Upper housing of a mini servo; it carries the output bearing and mounts the servo. Datum: centre of the servo's base, z up, mm; the joint with the 24 × 11 case is at z = 15.6.

- Tray: top at z = 15.6, two 2 mm screws 29.2 apart.
- Case screws: 1.2 × 9, heads Ø2, at (±10.6, ±4.1), tips at z = 12.35.
- Deck plate 22.65 × 9.65, cut out to Ø2.55 round each case screw, top at z = 16.2.
- Output, x = 5.5: wheels Ø9.24 to z = 18.5 and Ø8.96 to z = 25.15, then a Ø4.4 journal loaded sideways by 55 N. A lug on the upper wheel (radius 3.15 to 4.35, 62.6° wide, top z = 26.1) must stop 95° either side of +x. The arm turns above z = 28.9.
- Pin, x = 0: Ø0.9, top z = 26.6; gears Ø9.4 to z = 17.15, Ø8.5 to 20.8, Ø3.4 to 25.2.
- Motor pinion, x = −5.5, top z = 17.8: may rise 0.2.
- Humid air; 200,000 yearly.

The bearing load should go straight to the tray, so the tabs are part of this piece. They span 34.4 mm, are 1.2 mm thick, and have 2.4 mm holes.

It is moulded in PA6, parted at the joint. A tower 11 mm across covers the output wheel. A smaller one, 4.7 mm across with a 3.8 mm bore, covers the last pinion. Its wall is only 0.45 mm, and PA6 flows well into thin walls.

A collar hangs inside the large tower. Its 4.47 mm bore has about 1.6 mm of bearing length, so 55 N gives 55 / (4.4 × 1.6) = 7.8 MPa. Two stops beside the collar meet the lug at 95°.

The small tower's cap holds the pin's end in a 0.92 mm seat. A peg under the roof ends 0.15 mm above the motor pinion. Where the large wheels pass, the side wall thins to about 0.64 mm. Counterbores sink the screw heads. If they ended at the roof, the large tower would overhang the two beside it by 0.05 mm, which is an undercut in the mould; so these two run straight up through the tower's flank, at the same Ø2.2, and leave about 0.77 mm of its wall.

The part in CadQuery (millimetres):

```python
"""Cover."""

import math
import cadquery as cq

LENGTH, WIDTH = 24, 11
SEAM_Z, TOP_Z = 15.6, 22
DRAFT = 0.6
WALL = 0.9
LIP, REBATE = 0.6, 0.6  # the wall left at the seam, and the depth of the deck plate's rebate in each half
COVER_R = 0.4
EDGE_R = 0.1
TAB_SPAN, TAB_T, TAB_R = 34.4, 1.2, 0.25
MOUNT_PITCH, MOUNT_D = 29.2, 2.4
TOWER_D, TOWER_Z, TOWER_R = 11, 27.2, 0.7
TURRET_D, TURRET_Z, TURRET_R = 4.7, 26.1, 0.45
CAP_D, CAP_Z, CAP_R = 2.4, 27.1, 0.25
BLEND_R, BLEND_BITE = 0.15, 0.01  # at the roots of the tabs and the cap; a blend runs out just inside the drafted wall
ROOF_Z, CEILING_Z = TOP_Z - WALL, TOWER_Z - WALL
SCREW_X, SCREW_Y = 10.6, 4.1
SINK_D = 2.2
SINK_H = 0.65
CLEAR_D = 1.4
BOSS_D = 2.4
POST_D = 3
SCREWS = [(sx * SCREW_X, sy * SCREW_Y) for sx in (-1, 1) for sy in (-1, 1)]
CENTRES = 5.5
PIN_X = 0
OUTPUT_X = PIN_X + CENTRES
MOTOR_X = PIN_X - CENTRES
PIN_D = 0.9
PIN_L = 11.5
PIN_Z = 15.1
PIN_PLAY = 0.02
END_PLAY, FILM = 0.15, 0.05  # over each stack of gears, and between faces that run on one another
LEAD_IN = 0.3
INSIDE_R = 0.25
STAGES = [(0.2, 9, 46, 0.45, 2.35, 9.4), (0.2, 10, 44, 0.55, 2.58, 9.24), (0.25, 11, 32, 0.6, 3.48, 8.5), (0.35, 7, 23, 0.6, 3.4, 8.96)]
GEAR_Z = (16.35, 17.35, 18.7)
GEAR_H = (2.3, 3.6, 6.5)
PINION_Z, PINION_H, KEEPER_D = 16.3, 1.5, 1.6
WHEEL_ROOM_D, TOWER_BORE, TURRET_BORE = 9.7, 9.35, 3.8
FOOT_Z = GEAR_Z[1] + GEAR_H[1] + FILM
OUTPUT_FACE = 4.15
JOURNAL_D, JOURNAL_PLAY = 4.4, 0.07  # journal and bore are each gauged to 0.02
COLLAR_D, COLLAR_Z = 5.8, FOOT_Z + OUTPUT_FACE + END_PLAY  # the bearing that hangs from the tower's roof
LUG_ANGLE = 4 * 360 / STAGES[3][2]
STOP_ANGLE = 12
TRAVEL = 180
OVERTRAVEL = 5
DECK_TOP = SEAM_Z + REBATE


def polar(radius, degrees):
    return radius * math.cos(math.radians(degrees)), radius * math.sin(math.radians(degrees))


def sector(inner, outer, middle, angle):
    a, b = middle - angle / 2, middle + angle / 2
    return (
        cq.Sketch()
        .segment(polar(inner, a), polar(outer, a))
        .arc(polar(outer, a), polar(outer, middle), polar(outer, b))
        .segment(polar(outer, b), polar(inner, b))
        .arc(polar(inner, b), polar(inner, middle), polar(inner, a))
        .assemble()
    )


def inside(wall, boss_d):
    """The room within a wall of that thickness, between the four screw bosses."""
    return cq.Sketch().rect(LENGTH - 2 * wall, WIDTH - 2 * wall).push(SCREWS).circle(boss_d / 2, mode="s")


def standing(outline, z, height, edge=0):
    """A body that stands at height z and narrows upward, with its top edge rounded."""
    body = cq.Workplane("XY", origin=(0, 0, z)).placeSketch(outline).extrude(height, taper=DRAFT)
    return body.edges(">Z").fillet(edge) if edge else body


def hanging(outline, z, depth):
    """The same, hanging from height z; the outline is symmetric about x."""
    return standing(outline, -z, depth).rotate((0, 0, 0), (1, 0, 0), 180)


def disc(x, diameter):
    return cq.Sketch().push([(x, 0)]).circle(diameter / 2)


def plan(length, width=WIDTH):
    return cq.Sketch().rect(length, width)


def cover_room():
    """All that is hollow under the cover"""
    turret_top = GEAR_Z[2] + GEAR_H[2] + END_PLAY
    pin_seat, bearing = (PIN_D + PIN_PLAY) / 2, (JOURNAL_D + JOURNAL_PLAY) / 2
    seam = cq.Workplane("XY", origin=(0, 0, SEAM_Z))
    room = (
        seam.placeSketch(inside(LIP, BOSS_D))
        .extrude(REBATE)
        .union(
            cq.Workplane("XY", origin=(0, 0, SEAM_Z))
            .placeSketch(inside(LIP - EDGE_R, BOSS_D + 2 * EDGE_R))
            .extrude(2 * EDGE_R, taper=30)
        )
        .union(standing(inside(WALL, POST_D), DECK_TOP, ROOF_Z - DECK_TOP, edge=INSIDE_R))
    )
    # Room for the large wheels, the output wheel and the last pinion
    for x in (PIN_X, OUTPUT_X):
        room = room.union(standing(disc(x, WHEEL_ROOM_D), DECK_TOP, ROOF_Z - DECK_TOP))
    room = room.union(standing(disc(OUTPUT_X, TOWER_BORE), ROOF_Z, CEILING_Z - ROOF_Z, edge=INSIDE_R))
    room = room.union(standing(disc(PIN_X, TURRET_BORE), ROOF_Z, turret_top - ROOF_Z))
    # The bearing's collar, and two stops that meet the output gear's lug just beyond the commanded travel
    room = room.cut(hanging(disc(OUTPUT_X, COLLAR_D), CEILING_Z, CEILING_Z - COLLAR_Z))
    middle = TRAVEL / 2 + OVERTRAVEL + LUG_ANGLE / 2 + STOP_ANGLE / 2
    for side in (-1, 1):
        stop = sector(JOURNAL_D / 2, TOWER_BORE / 2, side * middle, STOP_ANGLE)
        room = room.cut(
            cq.Workplane("XY", origin=(OUTPUT_X, 0, CEILING_Z))
            .placeSketch(stop)
            .extrude(-(CEILING_Z - COLLAR_Z - FILM))
        )
    # A peg keeps the motor's pinion from riding up its shaft
    room = room.cut(hanging(disc(MOTOR_X, KEEPER_D), ROOF_Z, ROOF_Z - PINION_Z - PINION_H - END_PLAY))
    # The pin's upper seat and the output bearing, each with a lead-in
    for x, radius, foot, top in ((PIN_X, pin_seat, turret_top, PIN_Z + PIN_L + FILM), (OUTPUT_X, bearing, COLLAR_Z, TOWER_Z)):
        room = room.union(cq.Workplane("XY", origin=(x, 0, foot)).circle(radius).extrude(top - foot))
        room = room.union(
            cq.Workplane(obj=cq.Solid.makeCone(radius + LEAD_IN, radius, LEAD_IN, cq.Vector(x, 0, foot)))
        )
    for x, y in SCREWS:
        clearance = cq.Solid.makeCone(
            CLEAR_D / 2 + 0.06, CLEAR_D / 2, TOP_Z - SINK_H - SEAM_Z, cq.Vector(x, y, SEAM_Z)
        )
        room = room.union(cq.Workplane(obj=clearance))
    return room


def slab(length, height, corner):
    """A drafted block of the cover's width that stands on the seam, with rounded corners and top edges."""
    return (
        standing(plan(length), SEAM_Z, height)
        .edges("not(<Z or >Z)")
        .fillet(corner)
        .edges(">Z")
        .fillet(EDGE_R)
    )


def blend(x, z):
    """The section of a blend in the corner between a wall at x and a floor at z, which lies on the side away from the middle."""
    reach = math.copysign(BLEND_R, x)
    bulge = 1 - math.sqrt(0.5)
    return (
        cq.Workplane("XZ")
        .moveTo(x - reach, z)
        .lineTo(x + reach, z)
        .threePointArc((x + reach * bulge, z + BLEND_R * bulge), (x, z + BLEND_R))
        .lineTo(x - reach, z + BLEND_R)
        .close()
    )


tab_top = SEAM_Z + TAB_T
tab_root = LENGTH / 2 - (TAB_T + BLEND_R) * math.tan(math.radians(DRAFT)) - BLEND_BITE
cover = (
    standing(disc(OUTPUT_X, TOWER_D), ROOF_Z, TOWER_Z - ROOF_Z, edge=TOWER_R)
    .intersect(standing(plan(LENGTH), SEAM_Z, TOWER_Z))  # the tower runs flush into the side walls
    .union(slab(LENGTH, TOP_Z - SEAM_Z, COVER_R))
    .union(slab(TAB_SPAN, TAB_T, TAB_R))
    .union(standing(disc(PIN_X, TURRET_D), TOP_Z, TURRET_Z - TOP_Z, edge=TURRET_R))
    .union(standing(disc(PIN_X, CAP_D), TURRET_Z, CAP_Z - TURRET_Z, edge=CAP_R))
    .union(blend(CAP_D / 2 - BLEND_BITE, TURRET_Z).revolve(360, (0, 0, 0), (0, 1, 0)))
)
for side in (-1, 1):
    cover = cover.union(blend(side * tab_root, tab_top).extrude(WIDTH / 2 - COVER_R, both=True))
cover = cover.cut(cover_room())
cover = cover.cut(
    cq.Workplane("XY", origin=(0, 0, tab_top))
    .pushPoints([(side * MOUNT_PITCH / 2, 0) for side in (-1, 1)])
    .circle(MOUNT_D / 2)
    .extrude(-TAB_T)
)
# The counterbores are cut from the tower's top down, so that its flank doesn't overhang them in the mould
cover = cover.cut(
    cq.Workplane("XY", origin=(0, 0, TOWER_Z))
    .pushPoints(SCREWS)
    .circle(SINK_D / 2)
    .extrude(-(TOWER_Z - TOP_Z + SINK_H))
)

result = cover
```
